This piece turns a water cannon's stream from the tilt axis into the nozzle, and tilts with it from -15° to +70°. 40 a year.

Datum: the tilt axis at the fixed housing's face. Inside the face lie a bearing of 60 mm bore, 10 wide, and a 59 mm seal bore from 15 to 27 mm deep. Just outside, a dust seal needs a 66 mm land, 5 long. It sits in a fixed ring of 66.8 mm bore, 94 mm across, that stands 10 mm out from the face. The nozzle's line crosses the axis 42 mm out; its joint face is 60 mm forward, with a 50 mm bore and four M6 screws on a 74 mm circle. An actuator grips a 12 mm wide eye for an M6 pin, 53 mm forward and 55 above that line, with 450 N at most.

The tilt drive reaches into the piece with a 25.95 mm wide slider, 12 thick, that lies 71.5 to 83.5 mm out. A sensor flag sits on a face 84 mm out, on M4 screws at ±18, ±8 mm. Water: 12 bar proof. Drive: 40 N m peak.

A curved 50 mm waterway with a spigot, a flange, a lug and a drive hub on it calls for a casting. Forty a year suit sand, with one core for the bore. A356 fills such a shape; the seats are machined, then hard anodised for the seals, and the outside is painted.

The tube's wall is 6 mm: at 12 bar it sees 1.2 × 25 / 6 = 5 MPa, so casting sets it. The tube swings past the dust seal's fixed ring 1 mm off, and the back of the nozzle flange passes the ring's rim 1.8 mm off. A sand casting can be out by that much, so metal that stands proud at either place is milled off once the spigot is turned. The 60 mm spigot carries the bearing, a groove for its retaining ring and two O-ring grooves. Under these 2.5 mm of wall is left, at 12 MPa.

The nozzle flange is 68 mm high, 70 wide and 10 to 11 thick with its draft. The lug above it is milled to 12 mm wide and is 15 long. At 450 N and a 16 mm lever its root bends at 16 MPa.

The 50 mm hub has a slot 26 mm wide and 13 deep, so the slider can float along it, and four M4 threads beside the slot.

The model, in build123d:

```python
"""Outlet elbow. x: along the tilt axis toward the fixed housing, whose face lies at x = 12; y: forward; z: up."""

from math import acos, cos, radians, sin, tan
from build123d import *

PITCH = {3: 0.5, 4: 0.7, 5: 0.8, 6: 1.0, 8: 1.25, 10: 1.5}
SIDES = (-1, 1)  # left, right
UP, DOWN, FRONT, REAR, RIGHT, LEFT = (0, 0, 1), (0, 0, -1), (0, 1, 0), (0, -1, 0), (1, 0, 0), (-1, 0, 0)
BORE = 50
TILT_FACE = 12
JET_X = -30
SHOULDER_D = 66
SHOULDER_L = 5
SEAL_LAND = 58.6
O_RING = (55, 2.5)
O_GROOVE = 3.3
CLIP_GROOVE = (57, 2.15)
TILT_CLIP = 10
TILT_RINGS = (17.4, 23.1)
TILT_SPIGOT = 27
TUBE_D = 64
ELBOW_BLEND = 2.5
ELBOW_BEND, ELBOW_FLANGE, ELBOW_FLANGE_T, ELBOW_FACE, NOZZLE_PCD = 34, 68, 10, 60, 74
ELBOW_HUB_D = 50
ELBOW_HUB_X = -72
FLAG_SCREWS = (18, 8)
HUB_SLOT = (26, 13)
LUG_ROOT, LUG_CUTTER = 44, 10
LUG_W = 12
LUG_TOP = 63
ACTUATOR_H = 55
ACTUATOR_TAIL = 53


def circle_of(d, angles):
    return [(d / 2 * cos(radians(a)), d / 2 * sin(radians(a))) for a in angles]


def rounded_edges(corners, closed=True):
    """Lines and arcs through corners (x, y) or (x, y, radius)."""
    points, knots = [Vector(*c[:2]) for c in corners], []
    for k, (corner, p) in enumerate(zip(corners, points)):
        if len(corner) < 3 or not corner[2]:
            knots.append((p, None, p))
            continue
        a, b = (points[k - 1] - p).normalized(), (points[(k + 1) % len(points)] - p).normalized()
        half = acos(a.dot(b)) / 2
        reach = corner[2] / tan(half)
        knots.append((p + a * reach, p + (a + b).normalized() * corner[2] * (1 / sin(half) - 1), p + b * reach))
    edges = []
    for k, (start, middle, end) in enumerate(knots):
        if middle is not None:
            edges.append(Edge.make_three_point_arc(start, middle, end))
        if (closed or k + 1 < len(knots)) and (end - knots[(k + 1) % len(knots)][0]).length > 1e-6:
            edges.append(Edge.make_line(end, knots[(k + 1) % len(knots)][0]))
    return edges


def outline(corners):
    return Face(Wire(rounded_edges(corners)))


def turned(outside, inside=None, grooves=()):
    """Half section of a round piece, to revolve about Z."""
    inside = inside or [(0, outside[0][1]), (0, outside[-1][1])]
    section = outline([(d / 2, z) for d, z in [*outside, *inside[::-1]]])
    beyond = max(outside)[0]
    for d, start, width in grooves:
        section -= outline([(d / 2, start), (beyond, start), (beyond, start + width), (d / 2, start + width)])
    return Plane.XZ * section


def facing(point, way, x_dir=None):
    """A place whose z axis points that way."""
    return Location(Plane(point, x_dir=x_dir or (FRONT if abs(way[0]) > 0.9 else RIGHT), z_dir=way))


def pin(points, d, length, way=UP, mode=Mode.ADD):
    """Round bosses that start at the points."""
    with Locations(*[facing(p, way) for p in points]):
        Cylinder(d / 2, length, align=(Align.CENTER, Align.CENTER, Align.MIN), mode=mode)


def drill(points, d, depth, way=DOWN):
    pin(points, d, depth, way, Mode.SUBTRACT)


def cone(points, d, depth, way):
    with Locations(*[facing(p, way) for p in points]):
        Cone(d / 2, 0, depth, align=(Align.CENTER, Align.CENTER, Align.MIN), mode=Mode.SUBTRACT)


def drill_blind(points, d, depth, way=DOWN):
    """A hole that ends in the drill's point."""
    drill(points, d, depth, way)
    cone([Vector(p) + Vector(way) * depth for p in points], d, 0.3 * d, way)


def tap_blind(points, size, depth, way=DOWN):
    """A thread, with three pitches of core hole and the drill's point behind it."""
    core, drilled = round(size - PITCH[size] + 0.01, 1), depth + 3 * PITCH[size]
    drill(points, size, depth, way)
    drill_blind(points, core, drilled, way)


def block(centre, size, r=0, mode=Mode.ADD):
    """A block about its centre, its upright edges rounded."""
    x, y, z = centre
    corners = [(x + u * size[0] / 2, y + v * size[1] / 2, r) for u, v in ((-1, -1), (1, -1), (1, 1), (-1, 1))]
    extrude(Pos(0, 0, z - size[2] / 2) * outline(corners), size[2], dir=UP, mode=mode)


NOZZLE_BOLTS = circle_of(NOZZLE_PCD, range(45, 360, 90))
DRAFT = 2
SPIGOT_PLANE = Plane((TILT_FACE, 0, 0), x_dir=FRONT, z_dir=RIGHT)
SPIGOT_OUT = [(60, 0), (60, TILT_CLIP), (SEAL_LAND, TILT_CLIP), (SEAL_LAND, TILT_SPIGOT - 0.5), (SEAL_LAND - 1, TILT_SPIGOT)]
SPIGOT_GROOVES = [(CLIP_GROOVE[0], TILT_CLIP, CLIP_GROOVE[1])] + [(O_RING[0], z - O_GROOVE / 2, O_GROOVE) for z in TILT_RINGS]
FLAG_HOLES = [(u * FLAG_SCREWS[0], v * FLAG_SCREWS[1]) for u in SIDES for v in SIDES]
LUG_L = 15


def elbow_tube(d, start, end):
    path = Wire(rounded_edges([(start, 0), (JET_X, 0, ELBOW_BEND), (JET_X, end)], closed=False))
    return Solid.sweep(Face(Wire.make_circle(d / 2, Plane.YZ.offset(start))), path)


def elbow_casting(stock=0):
    """The outlet elbow's outside without its spigot, with so much stock on the faces that are machined."""
    lean, half, face = tan(radians(DRAFT)), ELBOW_FLANGE / 2, ELBOW_FACE + stock
    back, front = ELBOW_FACE - ELBOW_FLANGE_T, stock and half * lean
    with BuildPart() as casting:
        add(elbow_tube(TUBE_D - 2, TILT_FACE - 1, back + 2))
        revolve(SPIGOT_PLANE * turned([(SHOULDER_D - 10, -SHOULDER_L - 6), (SHOULDER_D + stock, 0.4 * stock - SHOULDER_L), (SHOULDER_D + stock, -0.8), (SHOULDER_D + stock - 0.6, 0)]), Axis.X)
        hub = [(ELBOW_HUB_D, ELBOW_HUB_X - stock), (ELBOW_HUB_D + 4, JET_X + 18)]
        revolve(Plane.YZ * turned([(0.1, ELBOW_HUB_X - stock - front)] + hub if stock else hub), Axis.X)
        with BuildPart():
            extrude(Plane.XZ.offset(-back + 2) * outline([(JET_X - half - half * lean, 0), (JET_X - half, -half, 8), (JET_X + half, -half, 8), (JET_X + half + half * lean, 0), (JET_X + half, half, 8), (JET_X - half, half, 8)]), 20, dir=FRONT)
            extrude(Plane.YZ.offset(JET_X) * outline([(back - half * lean, 0), (back, -half), (face, -half), (face + front, 0), (face, half), (back, half)]), ELBOW_FLANGE, both=True, mode=Mode.INTERSECT)
        fillet(casting.edges(Select.NEW), ELBOW_BLEND)
        foot = LUG_TOP - 25
        with BuildPart():
            extrude(Plane.YZ.offset(JET_X) * outline([(ELBOW_FACE - LUG_L - foot * lean, 20), (face, 20), (face - (stock and foot * lean), LUG_TOP), (ELBOW_FACE - LUG_L, LUG_TOP, 5)]), LUG_W, both=True)
            extrude(Plane.XZ * outline([(JET_X + s * (LUG_W / 2 + 1.5 + (LUG_TOP - z) * lean), z) for s, z in ((-1, 20), (1, 20), (1, LUG_TOP), (-1, LUG_TOP))]), 2 * face, dir=FRONT, mode=Mode.INTERSECT)
    return casting.part


with BuildPart() as elbow:
    add(elbow_casting())
    revolve(SPIGOT_PLANE * turned(SPIGOT_OUT, grooves=SPIGOT_GROOVES), Axis.X)
    add(elbow_tube(BORE, TILT_FACE + TILT_SPIGOT + 1, ELBOW_FACE + 1), mode=Mode.SUBTRACT)
    with BuildSketch(Plane.XZ.offset(-ELBOW_FACE)):
        with Locations(*[(JET_X + s * (LUG_W + LUG_CUTTER) / 2, LUG_TOP) for s in SIDES]):
            SlotCenterToCenter(2 * (LUG_TOP - LUG_ROOT), LUG_CUTTER, rotation=90)
    extrude(amount=LUG_L + 2, mode=Mode.SUBTRACT)
    block((ELBOW_HUB_X, 0, 0), (2 * HUB_SLOT[1], HUB_SLOT[0], 2 * ELBOW_HUB_D), mode=Mode.SUBTRACT)
    tap_blind([(ELBOW_HUB_X, u, v) for u, v in FLAG_HOLES], 4, 9, RIGHT)
    drill([(JET_X + u, ELBOW_FACE, v) for u, v in NOZZLE_BOLTS], 6, ELBOW_FLANGE_T + 1, REAR)
    drill([(JET_X + LUG_W / 2, ACTUATOR_TAIL, ACTUATOR_H)], 6.1, LUG_W, LEFT)

result = elbow.part
```
